We need the piece that carries a propeller on the front of an outrunner motor. It turns at 9,000 rpm, passes up to 0.5 N m and takes 23 N of thrust.

Measured forward from the motor's front face:

- The motor's 5 mm shaft stands 3 proud.
- Four M2.5 threads, 4.5 deep, lie on a circle of 19.
- The propeller's hub is Ø18 and 9 thick, with a bore of 6.1.
- A washer 3 thick and an M6 domed nut, threaded 7.2 deep, clamp the hub.

The propeller must run true, and must come off without disturbing the motor. Outdoor use, with some grit and damp. Make two a year.

Running true asks for one axis through everything, so the adapter is turned from 6061-T6 bar, and its flange is drilled in a jig.

A 5 mm pilot bore, 3.5 deep, centres it on the motor's shaft and leaves 0.5 beyond the shaft's end. Four M2.5 × 6 cap screws hold the flange. It is 2.5 thick, so 3.5 of thread engages. At 0.5 N m each screw sees 0.5 / (4 × 0.0095) = 13 N.

The screw heads are Ø4.5 and 2.5 high. They reach from 7.25 to 11.75 off the axis, which settles a Ø14 boss and a Ø24 flange. The hub overlaps the heads, so the boss stands 6 high and lifts it 1 clear.

The Ø6 stem ends at 24. Hub and washer end at 18, so 6 mm of stem, its chamfer included, enters the nut and does not bottom.

The model, in build123d:

```python
"""Prop adapter."""

from build123d import *

MOTOR_SHAFT = 5
ADAPTER_FLANGE = (24, 2.5)
ADAPTER_BOSS = (14, 6)
ADAPTER_CIRCLE = 19
ADAPTER_SHAFT = (6, 24)
ADAPTER_HOLE = 2.7
ADAPTER_PILOT = 3.5


def peg(d, start, way, length, mode=Mode.ADD):
    add(Solid.make_cylinder(d / 2, length, Plane(start, z_dir=way)), mode=mode)


def bore(d, start, way, length):
    peg(d, start, way, length, Mode.SUBTRACT)


with BuildPart() as part:
    for d, height in (ADAPTER_FLANGE, ADAPTER_BOSS, ADAPTER_SHAFT):
        peg(d, (0, 0, 0), (0, 0, 1), height)
    chamfer(part.edges().sort_by(Axis.Z)[-1], 0.6)
    bore(MOTOR_SHAFT, (0, 0, 0), (0, 0, 1), ADAPTER_PILOT)  # pilot on the motor's shaft
    with PolarLocations(ADAPTER_CIRCLE / 2, 4):
        Hole(ADAPTER_HOLE / 2)

result = part.part
```
